Our 4 kg bench centrifuge stands on four of these, so we need 12,000 a year. An unevenly loaded rotor shakes the machine, and the feet must keep it from walking across a smooth bench.

Each foot sits under a 6 mm steel plate whose underside is 8 mm above the bench. The plate has a tapped M4 hole on the foot's axis, and the thread should be used over its full depth. A bought M4 x 8 hexagon bolt goes with the foot; its head is 7 mm across flats and 2.8 mm high.

The worst load from above is 50 N pressed on the front of the lid. The front pair shares it, so one foot sees 25 N plus 10 N of weight.

The washer of a neighbouring screw begins 17.5 mm from the foot's axis. The bench is wiped with 70% ethanol.

Weight alone gives only 10 N a foot to resist walking, so I make the foot a suction cup. It's moulded in NBR round the head of the bolt and bonded to it, which leaves no loose part.

The cup is 34 mm across, just inside the neighbouring washer. Its hollow is 1.6 mm deep within a flat lip 3 mm wide. At 35 N the lip's 292 mm² sees 0.12 MPa, which is light for rubber. The skirt thins from 3 mm at the neck to 2.3 mm where the lip begins, so it can flex flat and push air out.

A solid neck of 19 mm fills the height up to the plate. The bolt's head lies 1.8 mm below the neck's top, with another 1.8 mm of rubber beneath it, so steel never touches the bench. That leaves 6.2 mm of thread standing out, enough to fill the 6 mm plate.

CAD program (FreeCAD, mm):

```python
"""Foot."""

import math

import FreeCAD as App
import Part
from FreeCAD import Vector

BASE_Z = 8
FOOT_D, FOOT_NECK, FOOT_HEAD_Z = 34, 19, 6.2


def turned(points, rounds=()):
    """A body of revolution about z from (r, z) corners; rounds: (corner's number, radius)."""
    corners = [Vector(x, 0, z) for x, z in points]
    profile = Part.Face(Part.makePolygon(corners + corners[:1]))
    body = profile.revolve(Vector(0, 0, 0), Vector(0, 0, 1), 360)
    for k, radius in rounds:
        x, z = points[k]
        edges = [
            e for e in body.Edges
            if isinstance(e.Curve, Part.Circle)
            and abs(e.Curve.Radius - x) < 1e-4
            and abs(e.CenterOfMass.z - z) < 1e-4
        ]
        body = body.makeFillet(radius, edges)
    return body


def make_hexagon(d, flats, length, depth, stud=0):
    """A nut, a bolt, or a standoff with its stud."""
    corner_r = flats / 2 / math.cos(math.pi / 6)
    corners = [
        Vector(corner_r * math.cos(k * math.pi / 3), corner_r * math.sin(k * math.pi / 3), 0)
        for k in range(6)
    ]
    part = Part.Face(Part.makePolygon(corners + corners[:1])).extrude(Vector(0, 0, length))
    if stud:
        part = part.fuse(Part.makeCylinder(d / 2, stud, Vector(0, 0, -stud))).removeSplitter()
    if depth:
        part = part.cut(Part.makeCylinder(d / 2, depth, Vector(0, 0, length - depth)))
    return part


def make_foot_bolt():
    return make_hexagon(4, 7, 2.8, 0, 8)


r, neck = FOOT_D / 2, FOOT_NECK / 2
cup = turned([(0, 1.6), (5, 1.6), (r - 3, 0), (r, 0), (r, 1.3), (neck, 3.8), (neck, BASE_Z), (0, BASE_Z)], [(4, 1), (5, 1.5)])

bolt_place = App.Placement(Vector(0, 0, FOOT_HEAD_Z), App.Rotation(Vector(1, 0, 0), 180))
result = cup.cut(make_foot_bolt().transformed(bolt_place.toMatrix()))
Part.show(result)
```
